- Silver headlamp on the right of a toy truck's bumper. It is for looks only and does not light.
- Datum: truck centreline x = 0 (right is negative), floor z = 0.
- It sits in a pocket with corners at (x, z) = (-14.4, 7.8), (-27.4, 7.6), (-29, 17.9) and (-17.2, 18), with corner radii of 1, 2, 1.5 and 2 mm.
- The bumper's face is curved in plan at a radius of 113.0 mm. The pocket's floor is 1.5 mm behind it, at 111.5 mm.
- A 2.2 mm hole runs straight back through the floor at x -22, z 13. It ends in a flat face about 1.7 mm behind the floor.
- A child must not be able to pick it out; assume a 67 N pull.
- The factory has no glue or welding line. 200,000 a year.

The pocket settles the outline, so the open questions are how the lamp stays in and how a fingernail is kept out. It is an ABS moulding in silver-coloured plastic, curved to match the bumper. It is 1.4 mm thick, so it rests on the pocket's floor with its face 0.1 mm below the bumper, and 0.15 mm all round lets it drop in. That leaves no edge to pry.

With no glue available, a 2 mm stud passes through the hole and is staked with heat. The head is 3.6 mm across and 1.1 mm high, well over the 2.2 mm hole. A 67 N pull puts 67 / 3.14 = 21 MPa in the stud, half of what ABS yields at. One stud is enough, because the pocket's outline stops the lamp from turning.

Two sets of lines, 0.45 mm wide and 0.35 mm deep, suggest the lens.

CAD program (CadQuery, mm):

```python
"""Lamp right."""

import cadquery as cq

LINE_W, LINE_DEEP = 0.45, 0.35  # panel lines
PLAY = 0.1
STUD_D, STUD_HEAD = 2, [(1.8, 0), (1.8, 0.6), (1.3, 1.1), (0, 1.1)]  # heat-staked studs
BUMPER_BOW = 113.4
BUMPER_NOSE = [(3, 3), (0.4, 6.6), (0.4, 19.2), (4.2, 23)]
LAMP = [(14.4, 7.8, 1), (27.4, 7.6, 2), (29, 17.9, 1.5), (17.2, 18, 2)]  # x, z, corner radius
LAMP_LINES = [[(14, 9.4), (22.5, 9.2), (24, 9.8)], [(27.2, 18), (25.4, 11), (29, 11.2)]]
LAMP_SET_BACK, LAMP_SEAT, LAMP_STUD, LAMP_STUD_Y = 0.1, 1.5, (22, 13), 5.8  # seat and stud


def stroke(path, width=LINE_W):
    """The outline of a line of that width."""
    points = [cq.Vector(*p) for p in path]
    ways = [(b - a).normalized() for a, b in zip(points, points[1:])]
    left, right = [], []
    for p, before, after in zip(points, ways[:1] + ways, ways + ways[-1:]):
        mitre = cq.Vector(-before.y - after.y, before.x + after.x) * (width / 2 / (1 + before.dot(after)))
        left.append(p + mitre)
        right.append(p - mitre)
    return [(p.x, p.y) for p in left + right[::-1]]


def bow(front, back):
    """A curved layer, from front to back behind the nose line of the bumper."""
    radius = BUMPER_BOW - BUMPER_NOSE[1][0]
    return (
        cq.Workplane("XY", origin=(0, BUMPER_BOW, 0))
        .circle(radius - front)
        .circle(radius - back)
        .extrude(45)
    )


def make_lamp_left():
    """It lies on the floor of its pocket in the bumper, and is staked behind it."""
    gap = 1.5 * PLAY
    lamp = (
        cq.Workplane("XZ", origin=(0, -3, 0))
        .polyline([(x, z) for x, z, _ in LAMP])
        .close()
        .offset2D(-gap)
        .extrude(-18)
    )
    for x, z, r in LAMP:
        lamp = lamp.edges(cq.selectors.NearestToPointSelector((x, 6, z))).fillet(r - gap)
    lamp = lamp.intersect(bow(LAMP_SET_BACK, LAMP_SEAT))

    # panel lines
    for path in LAMP_LINES:
        line = cq.Workplane("XZ", origin=(0, -3, 0)).polyline(stroke(path)).close().extrude(-18)
        lamp = lamp.cut(line.intersect(bow(-1, LAMP_SET_BACK + LINE_DEEP)))

    # stud along y, with its head staked down on the seat
    r = STUD_D / 2
    root = LAMP_STUD_Y - 2.3
    head = [(u, LAMP_STUD_Y + v) for u, v in STUD_HEAD]
    stud = (
        cq.Workplane("XY", origin=(LAMP_STUD[0], 0, LAMP_STUD[1]))
        .polyline([(0, root), (r, root), (r, LAMP_STUD_Y), *head])
        .close()
        .revolve(360, (0, 0, 0), (0, 1, 0))
    )
    return lamp.union(stud)


result = make_lamp_left().mirror("YZ")
```
